A tape drive sled slides into a steel bay and must be earthed to the bay's roof. Please design the contact.

It sits on the sled's rear cover, a 0.8 mm galvanised sheet. The cover has two windows, each 10 mm wide and 5 mm long, one behind the other with a 5 mm bridge between them. Measured from the cover's outer face, the roof is 3.6 mm up. Under the cover, a folded flange closes the space 2.7 mm beyond the rear window.

The roof wipes over the contact at each exchange of the sled, in both directions, and the contact must come back by itself. It must not come loose or catch. Dry indoor air; 20,000 a year.

The contact has to give way to a sliding roof from either side, so I make it a symmetrical arch with 50 degree flanks. It comes up through one window, crosses the bridge and goes down through the other. Its feet lie under the cover, which keeps them away from the roof.

The strip is hard 301 stainless, 0.1 mm thick and 9 mm wide, with 0.5 mm of play on each side in the windows. A multi-slide blanks and forms it. The crown has a 6 mm inside radius for a smooth wipe, and the foot bends have 0.4 mm, four thicknesses, so that hard strip doesn't crack.

Free, the crown stands 4.4 mm above the cover, so the roof presses it down 0.8 mm. One foot is welded and the other stays free, because an arch held at both ends would be much stiffer. Nothing holds the free foot up from below, so under the roof it swings 2 to 3 mm down from the cover and then springs back; that room must stay clear. Contact at the bay's worst tolerance still has to be tested.

The model, in FreeCAD:

```python
"""Ground spring. An arch that the bay's roof presses down; one foot is welded, the other is free.
Its origin is in the cover's underside, 0.8 below the outer face, at the middle of the bridge. The short foot, at -y, points to the flange."""

from math import atan2, cos, radians, sin, tan
import FreeCAD as App
import Part
from FreeCAD import Vector

SPRING_W = 9
SPRING_T = 0.1

t, half, slope = SPRING_T, 7.2, tan(radians(50))
foot_r, crown_r = 4 * t, 6  # inside radii of the bends

# The middle line runs from (-half, -t / 2) up to (0, half * slope) and down again
lean = atan2(half * slope + t / 2, half)
heel = half + (foot_r + t / 2) * tan(lean / 2)
crown_z = half * slope - (crown_r + t / 2) / cos(lean)


def point(y, z):
    """A point of the profile, which lies in the spring's -x side."""
    return Vector(-SPRING_W / 2, y, z)


def foot(side, r, angle):
    """A point on a foot's bend, at an angle from its lowest point; side is -1 or 1."""
    return point(side * (heel - r * sin(angle)), foot_r - r * cos(angle))


def crown(r, angle):
    """A point on the crown's bend, at an angle from its top."""
    return point(r * sin(angle), crown_z + r * cos(angle))


profile = [
    # upper side
    Part.LineSegment(point(-8.5, 0), foot(-1, foot_r, 0)),
    Part.Arc(foot(-1, foot_r, 0), foot(-1, foot_r, lean / 2), foot(-1, foot_r, lean)),
    Part.LineSegment(foot(-1, foot_r, lean), crown(crown_r + t, -lean)),
    Part.Arc(crown(crown_r + t, -lean), crown(crown_r + t, 0), crown(crown_r + t, lean)),
    Part.LineSegment(crown(crown_r + t, lean), foot(1, foot_r, lean)),
    Part.Arc(foot(1, foot_r, lean), foot(1, foot_r, lean / 2), foot(1, foot_r, 0)),
    Part.LineSegment(foot(1, foot_r, 0), point(11, 0)),
    Part.LineSegment(point(11, 0), point(11, -t)),
    # lower side
    Part.LineSegment(point(11, -t), foot(1, foot_r + t, 0)),
    Part.Arc(foot(1, foot_r + t, 0), foot(1, foot_r + t, lean / 2), foot(1, foot_r + t, lean)),
    Part.LineSegment(foot(1, foot_r + t, lean), crown(crown_r, lean)),
    Part.Arc(crown(crown_r, lean), crown(crown_r, 0), crown(crown_r, -lean)),
    Part.LineSegment(crown(crown_r, -lean), foot(-1, foot_r + t, lean)),
    Part.Arc(foot(-1, foot_r + t, lean), foot(-1, foot_r + t, lean / 2), foot(-1, foot_r + t, 0)),
    Part.LineSegment(foot(-1, foot_r + t, 0), point(-8.5, -t)),
    Part.LineSegment(point(-8.5, -t), point(-8.5, 0)),
]

wire = Part.Wire([curve.toShape() for curve in profile])
result = Part.Face(wire).extrude(Vector(SPRING_W, 0, 0))
Part.show(result)
```
